- Floor of the pedestal of a 3 kg countertop robot. Everything stands on it, and its weight should help to keep the robot upright.
- Datum: waist axis at x = y = 0, underside z = 0, front −y.
- Cover: its inner wall at z = 3 is a superellipse, exponent 3.6, half axes 105.6 × 88.6.
- Eight stick-on feet, 12 across and 1.5 high, below.
- Waist stand above: M3 threads at (±29.3, ±29.3). Jack panel: M3 threads at (−16, 61) and (6, 61). Both are screwed from below.
- Servo mount: M3 screws from above at (55, ±28). Ground lead: M3 at (−58, 22).
- Servo case, 40 × 20, centred at (55, 0), reaches down to z = 0.4. It slides ±1 along x, and its lead needs 3 mm at one end.
- Two counter bushes, 13.9 across, at (±70, −40). Each may have to hold the plate down with about 130 N.
- Indoors; 50 a year.

The plate has to be heavy, flat and threaded, so it is 3 mm mild steel, laser-cut and painted black. It weighs about 0.75 kg; aluminium of the same size would weigh a third of that.

The outline follows the cover with 1 mm of clearance, which puts the feet as far out as the pedestal allows. Tipping resistance grows with that distance.

Screws from below are countersunk. A button head is 1.65 mm high and would touch the counter before the 1.5 mm feet. The three fixings from above are tapped straight into the plate, where 3 mm gives six turns of M3. Paint all over would insulate the ground lead from the steel, so its thread, and a circle 10 mm across round it on the top face, are masked before painting. The steel left bare there could rust, so it gets a smear of grease once the lead is screwed down.

The servo window is 48 × 22 mm: 4 mm free at each end for the lead and the slide, 1 mm at each side. Two 14 mm holes take the bushes with 0.1 mm for adhesive.

The model, in build123d:

```python
"""Ballast plate."""

import math
from build123d import *

CLEAR = {2: 2.4, 2.5: 2.9, 3: 3.4, 4: 4.5}  # ISO 273 clearance holes
SINK_D = 6.8  # countersink for ISO 10642 M3
SERVO_X = (-10, 30)
SERVO_W = 20
LEAD_SLOT = (4, 3)  # width and depth of the slot in which lead and grommet pass a servo's seat
FOOT_H = 1.5
PLATE_T = 3
COUNTER_HOLES = [(-70, -40), (70, -40)]
PLATE_TOP = FOOT_H + PLATE_T
BUSH_D = 14
PEDESTAL_HALF, PEDESTAL_FULLNESS, PEDESTAL_SLOPE = (109, 92), 3.6, 19
COVER_WALL = 2.2
COVER_PCD = 83
BAY_SCREWS, GROUND_POST = [(-16, 61), (6, 61)], (-58, 22)  # the ground post's thread, and a circle 10 across round it on top, are masked from the paint
WAIST_MODULE = 1.5
WAIST_TEETH = 30
WAIST_CENTRES = WAIST_MODULE * WAIST_TEETH
MOUNT_X = WAIST_CENTRES + sum(SERVO_X) / 2
MOUNT_SCREWS = [(MOUNT_X, -28), (MOUNT_X, 28)]
MOUNT_SLIDE = 1
ADD = Mode.ADD
CUT = Mode.SUBTRACT


def polar(r, angle):
    return r * math.cos(math.radians(angle)), r * math.sin(math.radians(angle))


def bolt_circle(pcd, count=4, first=45):
    return [polar(pcd / 2, first + 360 * k / count) for k in range(count)]


def pull(sketch, axis, start, end, mode=ADD):
    """Extrudes a flat sketch along an axis. Its two coordinates are y z, x z or x y."""
    plane, way = {"x": (Plane.YZ.offset(start), (1, 0, 0)), "y": (Plane.XZ.offset(-start), (0, 1, 0)), "z": (Plane.XY.offset(start), (0, 0, 1))}[axis]
    extrude((plane * sketch).faces(), amount=end - start, dir=way, mode=mode)


def rounds(axis, spots, d, start, end, mode=ADD):
    with BuildSketch() as sketch:
        with Locations(*spots):
            Circle(d / 2)
    pull(sketch.sketch, axis, start, end, mode)


def holes(axis, spots, d, start, end):
    rounds(axis, spots, d, start, end, CUT)


def oval(z, a, b, fullness, count=24):
    """A superellipse at height z: fullness 2 is an ellipse, 4 nearly a rounded box."""
    turns = [math.tau * (k / count + 0.25) for k in range(count)]
    reach = [(abs(math.cos(t)) ** fullness + abs(math.sin(t)) ** fullness) ** (-1 / fullness) for t in turns]
    points = [Vector(a * r * math.cos(t), b * r * math.sin(t), z) for t, r in zip(turns, reach)]
    return Wire([Edge.make_spline(points, periodic=True, parameters=list(range(count + 1)))])


def pedestal_half(z, inset=0):
    """Half width and half depth of the sloping wall at a height."""
    slope = math.radians(PEDESTAL_SLOPE)
    return [half - (z - FOOT_H) * math.tan(slope) - inset / math.cos(slope) for half in PEDESTAL_HALF]


def plate_outline():
    return Face(oval(0, *pedestal_half(PLATE_TOP, COVER_WALL + 1), PEDESTAL_FULLNESS, 32))


STAND_SCREWS = bolt_circle(COVER_PCD)
PLATE_SCREWS, PLATE_THREADS = STAND_SCREWS + BAY_SCREWS, MOUNT_SCREWS + [GROUND_POST]


def plate_blank():
    with BuildSketch() as blank:
        add(plate_outline())
        with Locations((MOUNT_X, 0)):
            RectangleRounded(SERVO_X[1] - SERVO_X[0] + 2 * (LEAD_SLOT[1] + MOUNT_SLIDE), SERVO_W + 2, 2, mode=CUT)
        with Locations(*COUNTER_HOLES):
            Circle(BUSH_D / 2, mode=CUT)
    return blank.sketch


with BuildPart() as plate:
    pull(plate_blank(), "z", 0, PLATE_T)
    holes("z", PLATE_THREADS, 3, 0, PLATE_T)  # M3
    with Locations(*[Location((x, y, 0), (180, 0, 0)) for x, y in PLATE_SCREWS]):
        CounterSinkHole(CLEAR[3] / 2, SINK_D / 2, depth=PLATE_T, counter_sink_angle=90)

result = plate.part
```
